Under each motor of a spraying drone hangs a plastic pod with electronics in it, and this gasket closes the joint between the pod and the motor's cast base. Seen from the motor's axis, both rims follow a 130 mm circle with a 70 mm wide flat tail 68 mm back; the pod's rim is 2 mm wide and the base's 2.5 mm. In the tail a 47 mm wide notch for the arm's tube breaks the pod's rim; a rubber collar fills it and stands 0.3 mm above the rim. Four 2.9 mm screws on a 117 mm circle, at 45° to the tail, pull the two together through bosses 6 and 8.6 mm across, leaving a gap of 0.85 mm. The joint is hosed down daily and meets farm chemicals, rain and motor warmth. 90,000 a year.

With a 0.85 mm gap, a 1 mm sheet is squeezed by 15 %, which a thin plastic rim and four small screws can hold. EPDM stands water, weather and warmth, and a flat ring of this kind is cut on a steel-rule die. It swells in the oils and solvents that some crop sprays carry, so splashes must be rinsed off the joint and a swollen gasket replaced.

The outside follows the rims. The rims alone would need only a 2.5 mm strip, which would be limp to lay and would leave the screws unsealed. I make the band 10 mm wide, so that it reaches from the edge to a radius of 55 mm and covers the pod's bosses. Four 3.3 mm holes then seal round the screws as well.

The narrowest place is between a screw hole and the inner edge, where 1.85 mm of rubber remains. That is where I would look first after a wash test, and next at the two ends of the pod's notch, where the gasket lies on the soft collar and is pressed less than on the rim.

CAD program (build123d, mm):

```python
"""Pod gasket."""

from math import asin, cos, pi, radians, sin, tan
from build123d import *

def both_y(half):
    """An outline from its half on +y."""
    return [*half, *((c[0], -c[1], *c[2:]) for c in reversed(half))]


def around(radius, count, start=0):
    return [(radius * cos(a), radius * sin(a)) for a in (radians(start + k * 360 / count) for k in range(count))]


CUT = Mode.SUBTRACT
DRAFT = 1.5
GASKET_THICK = 1
CLEAR = {2.2: 2.5, 2.5: 2.9, 2.9: 3.3, 3: 3.4, 3.5: 4, 4: 4.5, 4.2: 4.5, 5: 5.5, 6: 6.6}  # clearance holes by screw size
POD_D = 130
POD_SCREWS = around(58.5, 4, 45)
KEEL_NOSE = 63
KEEL_TOP = both_y([(KEEL_NOSE, 16, 4), (50, 35, 8), (-68, 35, 5)])
POD_GASKET_WIDTH = 10


def outline(corners, inset=0):
    """The face inside rounded corners, with every side moved in by inset."""
    points, bends = [Vector(c[0], c[1]) for c in corners], []
    for k, corner in enumerate(corners):
        come, go = (points[k] - points[k - 1]).normalized(), (points[(k + 1) % len(points)] - points[k]).normalized()
        tip = points[k] + Vector(-come.Y - go.Y, come.X + go.X) * (inset / (1 + come.dot(go)))
        radius = corner[2] if len(corner) > 2 else 0
        radius = radius and max(radius - (inset if come.cross(go).Z > 0 else -inset), 0.4)
        reach = radius * tan(radians(come.get_angle(go)) / 2)
        bends.append((tip - come * reach, come, tip + go * reach))
    edges = []
    for (start, way, end), (following, _, _) in zip(bends, bends[1:] + bends[:1]):
        if (end - start).length > 1e-6:
            edges.append(Edge.make_tangent_arc(start, way, end))
        edges.append(Edge.make_line(end, following))
    return Face(Wire(edges))


def skin(sections):
    """A solid ruled through (corners, height, inset)."""
    return Solid.make_loft([Pos(0, 0, z) * outline(corners, inset).outer_wire() for corners, z, inset in sections], ruled=True)


def block(corners, z0, z1, edge=0, inset=0, draft=DRAFT):
    """An outline drawn from z0 to z1, narrowing by the draft, with its far edge rounded."""
    if draft:
        solid = skin([(corners, z0, inset), (corners, z1, inset + abs(z1 - z0) * tan(radians(draft)))])
    else:
        solid = Solid.extrude(Pos(0, 0, z0) * outline(corners, inset), (0, 0, z1 - z0))
    return solid.fillet(edge, solid.edges().group_by(Axis.Z)[-1 if z1 > z0 else 0]) if edge else solid


def slab(corners, z0, z1, edge=0):
    return block(corners, z0, z1, edge, draft=0)


def pod_rim(inset=0):
    """The outline of the joint between motor base and pod: a circle with a tail over the tube."""
    r, (tail, half, _) = POD_D / 2 - inset, KEEL_TOP[2]
    neck = asin((half - inset) / r)
    return both_y([(r, r, r - 0.1), (-r * tan(pi / 4 - neck / 2), r, r - 0.1), (-r * cos(neck), half - inset), (tail + inset, half - inset, 0 if inset else 5)])


with BuildPart() as gasket:
    add(slab(pod_rim(), 0, GASKET_THICK))
    add(slab(pod_rim(POD_GASKET_WIDTH), 0, GASKET_THICK), mode=CUT)
    with Locations(*POD_SCREWS):
        Hole(CLEAR[2.9] / 2)

result = gasket.part
```
